This body carries the lens stack of a microscope objective and screws into an RMS port (20.24 x 0.706 mm, 55 degrees, 5 mm long at most), seating on the port's face under up to 0.4 N m; 20,000 are needed a year. Measured from that face toward the specimen, a cover of 21.5 mm bore seats at 1.0 mm and has M22 x 0.5 up to 6.0 mm, while a focusing ring on M19 x 0.5 holds the stack's front at 18.3 ±0.6 mm, with its own rear rim 5.0 mm behind that. The stack goes in from the rear, its front cell 15.99 mm across; it starts 16.4 mm behind its front, slides at 16 mm diameter and is clamped by an M16.5 x 0.5 ring that reaches 3.9 ±0.6 mm behind the face; its rear cell, 15.7 mm across and 7 mm long, must be pushed true and fixed from outside once the stack is closed.

Everything here hangs on one axis, so the bore (16 H7), shoulder and mounting thread are turned last, in one chucking. Brass C360 cuts quickly and can stay bare, so no coating alters the threads.

The spigot is 4.8 mm long: an 18.6 mm pilot, the thread with its lead, and a relief that lets the shoulder seat. A flange 1 mm thick has the port on one side and the cover on the other. The body's 20.8 mm diameter clears the cover by 0.35 mm a side. The M16.5 thread, drawn plain, must have its core bored to 16.08 mm: class 6H allows 15.96 to 16.10 mm, and at the low end the front cell would not pass.

The front end stops at 17.5 mm, which leaves 0.2 mm to the focusing ring's stop at its rearmost setting. Three 1.5 mm radial holes at 7.2 mm take the pins that push the rear cell, then the lacquer that fixes it. They are drilled before the bore is finished, so that cut removes their burrs. The thinnest plain wall, at the pilot, is 1.05 mm.

The model, in CadQuery:

```python
"""Barrel. Z counts from the spigot's rear end toward the specimen; the port's face is at Z = SPIGOT_L."""

import cadquery as cq

EDGE = 0.2  # edge break; it clears the turning tools' nose radius
RELIEF_W, RELIEF_OVER = 1.5, 0.2  # reliefs of the M threads: width, and the inner one's diameter past its thread
RMS_D = 20.24
SPIGOT_L = 4.8
PILOT_D, PILOT_L = 18.6, 1.4
RMS_START_D, RMS_LEAD_L = 19.2, 0.8
RMS_RELIEF_D, RMS_RELIEF_W, RMS_RELIEF_SLOPE = 19.2, 1.1, 0.3  # the slope blunts the last turn
FLANGE_D, FLANGE_T = 23.8, 1
SHOULDER_D, FLANGE_BEVEL_H = 22.8, 0.8
BARREL_L, BODY_D = 22.3, 20.8
SLEEVE_THREAD_D, SLEEVE_THREAD_L = 22, 4.5  # M22 x 0.5, from the flange
CAP_THREAD_D, CAP_THREAD_L = 19, 3.6  # M19 x 0.5, from the front end
THREAD_LEAD = 0.4
BORE_D, BORE_LEAD_L = 16, 0.5  # H7
RETAINER_THREAD_D, BARREL_THREAD_L = 16.5, 4.5  # M16.5 x 0.5
CENTRING_D, CENTRING_Z = 1.5, 12  # holes to push the rear cell true and lacquer it
CENTRING_HOLES, CENTRING_START = 3, 90
FLANGE_Z = SPIGOT_L + FLANGE_T
CAP_THREAD_Z = BARREL_L - CAP_THREAD_L
SLEEVE_RELIEF_D = SLEEVE_THREAD_D - 2 * THREAD_LEAD
CAP_RELIEF_D = CAP_THREAD_D - 2 * THREAD_LEAD


def turned(*points):
    """A solid turned about Z through these (diameter, height) points."""
    profile = [(0, points[0][1]), *[(d / 2, z) for d, z in points], (0, points[-1][1])]
    return cq.Workplane("XZ").polyline(profile).close().revolve(360, (0, 0, 0), (0, 1, 0))


relief_z, thread_end = SPIGOT_L - RMS_RELIEF_W, FLANGE_Z + SLEEVE_THREAD_L
bore_z, body_end = BARREL_THREAD_L + RELIEF_W, CAP_THREAD_Z - RELIEF_W

outside = turned(
    # pilot, mounting thread, relief and bevelled flange
    (PILOT_D - 2 * EDGE, 0), (PILOT_D, EDGE), (PILOT_D, PILOT_L), (RMS_START_D, PILOT_L),
    (RMS_D, PILOT_L + RMS_LEAD_L), (RMS_D, relief_z),
    (RMS_RELIEF_D, relief_z + RMS_RELIEF_SLOPE), (RMS_RELIEF_D, SPIGOT_L),
    (SHOULDER_D, SPIGOT_L), (FLANGE_D, SPIGOT_L + FLANGE_BEVEL_H), (FLANGE_D, FLANGE_Z),
    # sleeve thread and its relief
    (SLEEVE_RELIEF_D, FLANGE_Z), (SLEEVE_RELIEF_D, FLANGE_Z + RELIEF_W),
    (SLEEVE_THREAD_D, FLANGE_Z + RELIEF_W), (SLEEVE_THREAD_D, thread_end - THREAD_LEAD),
    (SLEEVE_THREAD_D - 2 * THREAD_LEAD, thread_end),
    # body
    (BODY_D, thread_end), (BODY_D, body_end - EDGE), (BODY_D - 2 * EDGE, body_end),
    # cap thread and its relief
    (CAP_RELIEF_D, body_end), (CAP_RELIEF_D, CAP_THREAD_Z),
    (CAP_THREAD_D, CAP_THREAD_Z), (CAP_THREAD_D, BARREL_L - THREAD_LEAD),
    (CAP_THREAD_D - 2 * THREAD_LEAD, BARREL_L),
)

hollow = turned(
    # retainer thread and its relief
    (RETAINER_THREAD_D + RELIEF_OVER, 0), (RETAINER_THREAD_D, RELIEF_OVER / 2),
    (RETAINER_THREAD_D, BARREL_THREAD_L), (RETAINER_THREAD_D + RELIEF_OVER, BARREL_THREAD_L),
    (RETAINER_THREAD_D + RELIEF_OVER, bore_z),
    # bore
    (BORE_D + 2 * EDGE, bore_z), (BORE_D, bore_z + BORE_LEAD_L),
    (BORE_D, BARREL_L - EDGE), (BORE_D + 2 * EDGE, BARREL_L),
)

barrel = outside.cut(hollow)

centring_hole = cq.Workplane("YZ", origin=(0, 0, CENTRING_Z)).circle(CENTRING_D / 2).extrude(FLANGE_D / 2)
for i in range(CENTRING_HOLES):
    angle = CENTRING_START + i * 360 / CENTRING_HOLES
    barrel = barrel.cut(centring_hole.rotate((0, 0, 0), (0, 0, 1), angle))

result = barrel
```
